- Two of these hang a 55 kg pick robot under a machine beam, one on each side of the robot's middle plane. 80 a year.
- Datum: robot's centre; x across the beam, y along it. This piece serves the positive x side.
- Beam above: M16 bolts come down at (105, ±90) and (195, ±90); a 12 mm dowel at (125, 0). The beam ends at x = 215.
- Below: two 20 mm walls centred on y = ±200, with M8 threads at x = 55, 130 and 205 and an 8 mm dowel each at x = 92.5. The walls' spacing can vary by a few tenths.
- A 20 mm rib centred on x = 55 has M8 threads at y = -140, 0 and 140. A stop plate has one at (150, 130) on this side of the robot, (-150, 130) on the other.
- Nothing may stand above the face that meets the beam.
- Pull: up to 2 kN, varying with each cycle.
- It must come off its dowels for service.

A flat 20 mm plate of 6061, 170 x 420 mm, covers the walls and the rib and stops at the beam's edge. It is milled and anodised.

The M16 threads are cut straight into the plate, 20 mm long. Four share 2 kN, about 500 N each, but tightening loads them far more: a class 8.8 bolt at full torque pulls about 80 kN. The thread shears over about 800 mm², which at 207 MPa holds about 165 kN, so inserts are not needed as long as the bolts reach through all 20 mm. Every M8 head sinks 9 mm into a counterbore, which keeps the beam face clear and leaves 11 mm under the head.

Two round dowel holes would fight the walls' spacing. One is round; the other is a slot 8.1 mm wide and 9 mm long in y, which locates only across the beam. Two M8 threads at x = 167.5 take jacking screws that push the plate off its dowels.

Stop-plate holes are drilled at both y = 130 and y = -130, so the same piece fits either side of the robot when turned half round.

The part in FreeCAD (millimetres):

```python
"""Top plate."""

import FreeCAD as App
import Part
from FreeCAD import Vector

SHOULDER_X = 125
CLEARANCE = {5: 5.5, 6: 6.6, 8: 9}
COUNTERBORE = {5: (9.5, 6), 6: (11, 6.5), 8: (15, 9)}  # diameter, depth
LEAD_IN = 0.5
SLIDE_FIT = 0.03
PLATE = 20
WALL_W = 190
HEAD_X = 215
CHANNEL_X = 45
HEAD_W = WALL_W + PLATE
RIB_X = CHANNEL_X + PLATE / 2
EDGE_SCREW_X = (RIB_X, 130, 205)
EDGE_DOWEL_X = 92.5
EDGE_JACK_X = 167.5
RIB_TOP_Y = (-140, 0, 140)
CEILING_HOLES = [(x, y) for x in (105, 195) for y in (-90, 90)]  # M16
CEILING_DOWEL = 12
STOP_X = 150
STOP_Y = 130
DOWEL = (8, 24)
DOWEL_SLOT = (8.1, 9)


def plain(d, depth):
    return Part.makeCylinder(d / 2, depth, Vector(0, 0, -depth))


def counterbored(d, through):
    wide, deep = COUNTERBORE[d]
    return plain(wide, deep).fuse(plain(CLEARANCE[d], through)).removeSplitter()


def seat(d, depth, both_ends=False, lead=LEAD_IN):
    """A bore that fits, with its lead-in."""
    r = d / 2
    bottom = lead - depth if both_ends else -depth
    bore = Part.makeCylinder(r, -lead - bottom, Vector(0, 0, bottom))
    leads = [Part.makeCone(r, r + lead, lead, Vector(0, 0, -lead))]
    if both_ends:
        leads.append(Part.makeCone(r + lead, r, lead, Vector(0, 0, -depth)))
    return bore.multiFuse(leads)


def cut(body, hole, points):
    """Sinks a hole at points of the body's top face."""
    return body.cut([hole.translated(Vector(*point)) for point in points])


def on(z, points):
    return [(x, y, z) for x, y in points]


TOP_SCREWS = [(x, s * (WALL_W + PLATE / 2)) for x in EDGE_SCREW_X for s in (-1, 1)] + [(RIB_X, y) for y in RIB_TOP_Y]
TOP_DOWELS = [(EDGE_DOWEL_X, s * (WALL_W + PLATE / 2)) for s in (-1, 1)]
TOP_JACKS = [(EDGE_JACK_X, y) for _, y in TOP_DOWELS]  # tapped M8, to jack the plate off its dowels
STOP_HOLES = [(STOP_X, -STOP_Y), (STOP_X, STOP_Y)]


def top_plate_slots():
    """The ribs set where the walls stand, so a plate has one dowel in each: one in a hole, the other in a slot that locates only across the head."""
    r, reach = DOWEL_SLOT[0] / 2, (DOWEL_SLOT[1] - DOWEL_SLOT[0]) / 2
    slots = []
    for x, y in TOP_DOWELS[1::2]:
        a, b = Vector(x + r, y - reach, 0), Vector(x + r, y + reach, 0)
        c, d = Vector(x - r, y + reach, 0), Vector(x - r, y - reach, 0)
        wire = Part.Wire([
            Part.LineSegment(a, b).toShape(),
            Part.Arc(b, Vector(x, y + reach + r, 0), c).toShape(),
            Part.LineSegment(c, d).toShape(),
            Part.Arc(d, Vector(x, y - reach - r, 0), a).toShape(),
        ])
        slots.append(Part.Face(wire).extrude(Vector(0, 0, PLATE)))
    return slots


plate = Part.makeBox(HEAD_X - CHANNEL_X, 2 * HEAD_W, PLATE, Vector(CHANNEL_X, -HEAD_W, 0))
plate = plate.cut(top_plate_slots())

# the slot's edges on the underside
slot_edges = [
    e for e in plate.Edges
    if abs(e.CenterOfMass.z) < 1e-4 and abs(e.CenterOfMass.x - EDGE_DOWEL_X) < DOWEL_SLOT[0]
]
plate = plate.makeChamfer(LEAD_IN, slot_edges)

plate = cut(plate, counterbored(8, PLATE), on(PLATE, TOP_SCREWS + STOP_HOLES))
plate = cut(plate, plain(16, PLATE), on(PLATE, CEILING_HOLES))
plate = cut(plate, plain(8, PLATE), on(PLATE, TOP_JACKS))
plate = cut(plate, seat(DOWEL[0] + SLIDE_FIT, PLATE, True), on(PLATE, TOP_DOWELS[::2]))
plate = cut(plate, seat(CEILING_DOWEL, PLATE), [(SHOULDER_X, 0, PLATE)])

result = plate.removeSplitter()
Part.show(result)
```
